In a wafer dryer two wet chambers stand one above the other, each on a polypropylene shelf with a shallow drip basin. If a basin overflows, the water must leave at the shelf's rear and never over its front edge, onto the module below. Design the barrier for that front edge.

Datum: the tower's middle, and the shelf's front edge beside the walls, with depth counted rearward.

- From the walls, 222.3 mm out on each side, the edge runs straight at depth 0. Between 200 mm left and right it steps forward to -26 mm. The step's outer corners have a radius of 10 mm, its inner ones 5.
- A front panel stands at -26.4 mm.
- The chamber's steel cradle reaches forward to -19.2 mm, and its slide rails begin at 8 mm.

It only has to hold back standing water. Two per machine, 300 a year.

Water would find any joint in the step's corners, so the lip is one piece, routed from 12.7 mm polypropylene sheet and welded to the shelf along its whole length. A straight bar would need four mitres. The lip's ends only butt against the walls, and water would find those joints too: once the shelf is welded in between the walls, each end is welded to its wall, before the slide rails go in.

Its front face follows the shelf's edge from wall to wall. It is 5 mm thick throughout. Its inner face in the middle therefore lies at -21 mm, 1.8 mm in front of the cradle, and beside the walls it ends 3 mm before the rails.

No hollow corner is tighter than 5 mm, so a 6.35 mm cutter goes round the whole outline.

Strength is no issue: water to the full 12.7 mm height presses with 125 Pa at the foot, about 0.4 N over the whole lip.

The part in build123d (millimetres):

```python
"""Shelf lip. Welded along the shelf's front edge, from wall to wall: should the basin overflow, it does so at the rear, behind the module below.

x = 0 is the chamber's axis, 13 mm to the right of the tower's middle; y is the depth from the shelf's front edge beside the walls, and z = 0 the shelf's top."""

from build123d import *

WALL = 12.7
WIDTH = 470
INNER = WIDTH / 2 - WALL
AXIS_X = 13
SHELF_NOSE, NOSE_HALF, LIP_W = 26, 200, 5  # how far the shelf's edge steps forward, half the step's width, and the lip's thickness


def outline(corners):
    """A sketch through corners (x, y) or (x, y, radius)."""
    with BuildSketch(mode=Mode.PRIVATE) as sketch:
        Polygon(*[corner[:2] for corner in corners], align=None)
        for x, y, *radius in corners:
            if radius:
                fillet(sketch.vertices().sort_by_distance((x, y, 0))[0], radius[0])
    return sketch.sketch


def pad(sketch, start, end, plane=Plane.XY, mode=Mode.ADD):
    """Extrudes a sketch between two heights over a plane."""
    extrude(plane.offset(start) * sketch, amount=end - start, dir=plane.z_dir, mode=mode)


def shelf_front(half, inset=0):
    """The shelf's front edge from left to right, or a line behind it."""
    right = [(NOSE_HALF - inset, inset - SHELF_NOSE, 10 - inset), (NOSE_HALF - inset, inset, 5 + inset), (half, inset)]
    return [(side * x - AXIS_X, *rest) for side in (-1, 1) for x, *rest in right[::side]]


with BuildPart() as part:
    pad(outline([*shelf_front(INNER), *reversed(shelf_front(INNER, LIP_W))]), 0, WALL)

result = part.part
```
